The rotating body of a welding robot is a hollow iron casting with a service opening in its rear wall. This part closes it.

Needs, with positions from a point midway between the screws:
- opening 90 mm wide, from 14 mm below to 24 mm above;
- four M4 threads at 55 mm to each side, 26 mm above and below;
- the wall stays as cast; a soft foam seal evens it out, held to 2 mm by rings on the screws;
- the wall is 140 mm wide at its foot and 136 mm at its top, with square side edges, and reaches 43 mm above and 45 mm below;
- nothing stands out from it there, but a notch 64 mm wide in the middle of its foot reaches up to 31 mm below, and holds the foot of a stop, 1 mm behind the wall's face;
- spatter, dust and splashes outside (IP54), knocks from tools;
- removable with a hand tool;
- 400 a year.

Nothing loads this cover but its seal and the odd knock, so it is a flat piece of 1.9 mm mild steel. Steel is about three times as stiff as aluminium of the same thickness, which helps it press the foam evenly between screws 110 mm apart. It is laser cut, tumbled and powder coated, with no tool to pay for.

The size is 128 × 78 mm with 4 mm corners. That laps the opening by 19 mm at each side, 15 mm above and 25 mm below. Over the notch the lowest 8 mm has no wall behind it, which leaves the seal 17 mm to press on, still more than above. The opening sits off centre, but a plate that is symmetrical about its screws can't be fitted the wrong way up.

The four holes are 4.5 mm, to give the M4 screws some play against threads in a casting.

The model, in FreeCAD:

```python
"""Tail plate."""

import FreeCAD as App
import Part
from FreeCAD import Vector

THIN_SHEET = 1.9
CLEARANCE = {3: 3.4, 4: 4.5, 5: 5.5, 6: 6.6, 8: 9, 10: 11, 12: 13.5, 16: 18}

TAIL_PLATE = (128, 78)
TAIL_SCREWS = [(y, z) for y in (-55, 55) for z in (-26, 26)]

length, width = TAIL_PLATE
plate = Part.makeBox(length, width, THIN_SHEET, Vector(-length / 2, -width / 2, 0))
corners = [e for e in plate.Edges if abs(e.CenterOfMass.z - THIN_SHEET / 2) < 1e-6]
plate = plate.makeFillet(4, corners)

holes = [Part.makeCylinder(CLEARANCE[4] / 2, THIN_SHEET + 2, Vector(x, y, -1)) for x, y in TAIL_SCREWS]
plate = plate.cut(holes)

result = plate
Part.show(result)
```
